- Holds a clear camera dome on the front flange of a pressure housing that dives to 300 m.
- Datum: the flange's face, 117 mm in diameter, with six M3 threads on a 54.5 mm radius.
- The dome's foot lies on that face: 103 mm across, 4 mm thick. Above it rises a hemisphere of 47.5 mm outer radius.
- The seal under the foot pushes the dome off with about 2 N per mm of its 311 mm length. The sea presses it on.
- The housing's end rests in a 117 mm saddle, whose front is 7 mm ahead of the datum. Flat clips bridge from saddle to part under three of the screws, so the two faces must be level.
- The dome is plastic and must not be scratched or pinched at one point.
- 500 a year, for sea water.

The dome needs an even hold all round, so I use one closed ring with a step inside. The step is 103.2 mm across and 4.1 mm deep, and takes the foot. The ring lands on the flange metal to metal, which limits how hard the screws can squeeze the plastic. A step only as deep as the foot is thick would miss that: a foot moulded 0.05 mm too thick would hold the ring off the flange and take the screws' whole pull. The 2 mm seal, in its groove 1.55 mm deep, is still squeezed by 0.35 mm.

Above the step a 2.9 mm lip reaches in to 95.6 mm diameter, 0.3 mm clear of the dome all round, with its upper edge chamfered. The seal's 2 N/mm acts about 2.1 mm inside the step: 2 × 2.1 / (2.9² / 6) = 3 MPa in the lip.

Outside diameter and thickness, 117 and 7 mm, follow from the saddle and its clips. Six 3.4 mm holes match the flange.

At 500 a year I turn it from 6061-T6 tube, which wastes little, then drill it. Anodising protects it from the sea.

CAD program (build123d, mm):

```python
"""Dome ring."""

import math
from build123d import *

UP = (0, 0, 1)
BELOW = (Align.CENTER, Align.CENTER, Align.MAX)
CLEAR = {2: 2.4, 2.5: 2.9, 3: 3.4, 4: 4.5, 5: 5.5, 6: 6.6, 10: 10.2}  # clearance holes by thread
MAIN = dict(length=298, bore=101.6, land=102, outside=111, collar=114, rim=117, inside=88, screws=54.5, cap=7, pilot=3.5, groove=99, relief=(105, 50),
    hollow=(93, -16))
DOME_R = 47.5
DOME_FLANGE = (103, 4)
DOME_STEP = DOME_FLANGE[1] + 0.1  # deeper than the foot is thick, so that the ring lands on the flange


def rounded(corners):
    """A polygon whose corners (x, y, radius) are filleted."""
    area = sum(a[0] * b[1] - b[0] * a[1] for a, b in zip(corners, corners[1:] + corners[:1]))
    with BuildSketch() as sketch:
        Polygon(*[c[:2] for c in (corners if area > 0 else corners[::-1])], align=None)
        for x, y, *radius in corners:
            if radius and radius[0]:
                fillet(sketch.vertices().sort_by_distance((x, y, 0))[0], radius[0])
    return sketch.sketch


def turn(profile, mode=Mode.ADD):
    """Revolves a profile of (radius, z) corners about z."""
    revolve(rounded(profile).moved(Rot(90, 0, 0)), Axis.Z, mode=mode)


def holes(d, depth, points, facing=UP):
    """Holes that start at the points, in a face that looks toward `facing`."""
    with Locations(*[Plane(p, z_dir=facing).location for p in points]):
        Cylinder(d / 2, depth, align=BELOW, mode=Mode.SUBTRACT)


def polar(radius, angle, z=0):
    return radius * math.cos(math.radians(angle)), radius * math.sin(math.radians(angle)), z


def ring_of(radius, count, z=0, start=0):
    return [polar(radius, start + 360 * k / count, z) for k in range(count)]


DOME_RING_PROFILE = [(DOME_FLANGE[0] / 2 + 0.1, 0), (MAIN["rim"] / 2 - 0.4, 0), (MAIN["rim"] / 2, 0.4), (MAIN["rim"] / 2, MAIN["cap"] - 0.4),
    (MAIN["rim"] / 2 - 0.4, MAIN["cap"]),
                     (DOME_R + 0.8, MAIN["cap"]), (DOME_R + 0.3, MAIN["cap"] - 0.5), (DOME_R + 0.3, DOME_STEP), (DOME_FLANGE[0] / 2 + 0.1,
                         DOME_STEP)]

with BuildPart() as ring:
    turn(DOME_RING_PROFILE)
    holes(CLEAR[3], MAIN["cap"], ring_of(MAIN["screws"], 6, MAIN["cap"]))

result = ring.part
```
